Design the front, floor and back of a carrying case for binoculars. They weigh up to 800 g and go in eyepieces first, 121 mm long and about 87 mm deep. They are 182 mm across at 100 mm above the floor, and narrower below.

The two sides are separate pieces, sewn in with flanges. They measure 168 mm over their outer faces at the floor and lean outward 6 degrees each. A lid will be sewn over the top 15 mm of the back. Its press stud closes on the front's centreline, 83 mm above the underside, and the stud's shank is 3 mm. The shoulder strap pulls on the sides, so the load reaches your piece through the seams. It will be knocked about and get wet. 5,000 a year; there is no money for a large mould.

Front, floor and back are one strip of 2 mm leather, so no seam crosses the floor, where the weight lies. It is die-cut flat, bent and sewn, and a knife die is all the tooling it needs.

The floor and its two bends make the case 94 mm deep outside and 90 mm inside, against 87 mm of contents. The bends have a 4 mm radius at mid-thickness, generous enough not to crack the grain. The walls reach 117.5 mm above the underside.

The strip is 169 mm wide at the folds and widens to 193 mm at the top edges. That follows the sides' 6 degree lean and gives room where the binoculars are widest. A 3 mm hole for the stud is punched 34.5 mm below the front's top edge.

The model, in FreeCAD:

```python
"""Case wrap, lying on its front: x runs down from the top edges to the underside at 117.5, z from the middle of the front's thickness toward the back."""

import math

import FreeCAD as App
import Part
from FreeCAD import Vector

PUNCH = 3
CASE_W, CASE_H, CASE_DEPTH, HIDE, LEAN = 168, 127.5, 94, 2, 6
FOLD_R = 4
LID_R = 9
SNAP_Z = 83
WALL_H, FLOOR_L = CASE_H - HIDE - FOLD_R - LID_R, CASE_DEPTH - HIDE - 2 * FOLD_R
LID_W = CASE_W + 2 * (WALL_H + FOLD_R - HIDE / 2) * math.tan(math.radians(LEAN)) + 0.5
SNAP_AT = CASE_H - HIDE / 2 - LID_R - SNAP_Z

thickness = HIDE
outer_r, inner_r = FOLD_R + thickness / 2, FOLD_R - thickness / 2
bottom, top = -thickness / 2, CASE_DEPTH - thickness / 2
front_z = bottom + outer_r
back_z = front_z + FLOOR_L


def point(x, z):
    return Vector(x, -LID_W, z)


def line(x1, z1, x2, z2):
    return Part.makeLine(point(x1, z1), point(x2, z2))


def fold(z, r, side):
    """Quarter arc about (WALL_H, z), from the wall to the floor; side is -1 at the front, 1 at the back."""
    d = r * math.sqrt(0.5)
    return Part.Arc(
        point(WALL_H, z + side * r),
        point(WALL_H + d, z + side * d),
        point(WALL_H + r, z),
    ).toShape()


# The folded strip, seen from the side
profile = Part.Wire([
    line(0, bottom, WALL_H, bottom),
    fold(front_z, outer_r, -1),
    line(WALL_H + outer_r, front_z, WALL_H + outer_r, back_z),
    fold(back_z, outer_r, 1),
    line(WALL_H, top, 0, top),
    line(0, top, 0, top - thickness),
    line(0, top - thickness, WALL_H, top - thickness),
    fold(back_z, inner_r, 1),
    line(WALL_H + inner_r, back_z, WALL_H + inner_r, front_z),
    fold(front_z, inner_r, -1),
    line(WALL_H, bottom + thickness, 0, bottom + thickness),
    line(0, bottom + thickness, 0, bottom),
])
piece = Part.Face(profile).extrude(Vector(0, 2 * LID_W, 0))

# The walls widen from the folds to the lid
outline = Part.Face(Part.makePolygon([
    Vector(0, -LID_W / 2, bottom),
    Vector(WALL_H, -(CASE_W + 1) / 2, bottom),
    Vector(WALL_H + outer_r, -(CASE_W + 1) / 2, bottom),
    Vector(WALL_H + outer_r, (CASE_W + 1) / 2, bottom),
    Vector(WALL_H, (CASE_W + 1) / 2, bottom),
    Vector(0, LID_W / 2, bottom),
    Vector(0, -LID_W / 2, bottom),
])).extrude(Vector(0, 0, CASE_DEPTH))

# Snap hole, through the first wall only
snap = Part.makeCylinder(PUNCH / 2, 2 * thickness, Vector(SNAP_AT, 0, -thickness))

result = piece.common(outline).cut(snap)
Part.show(result)
```
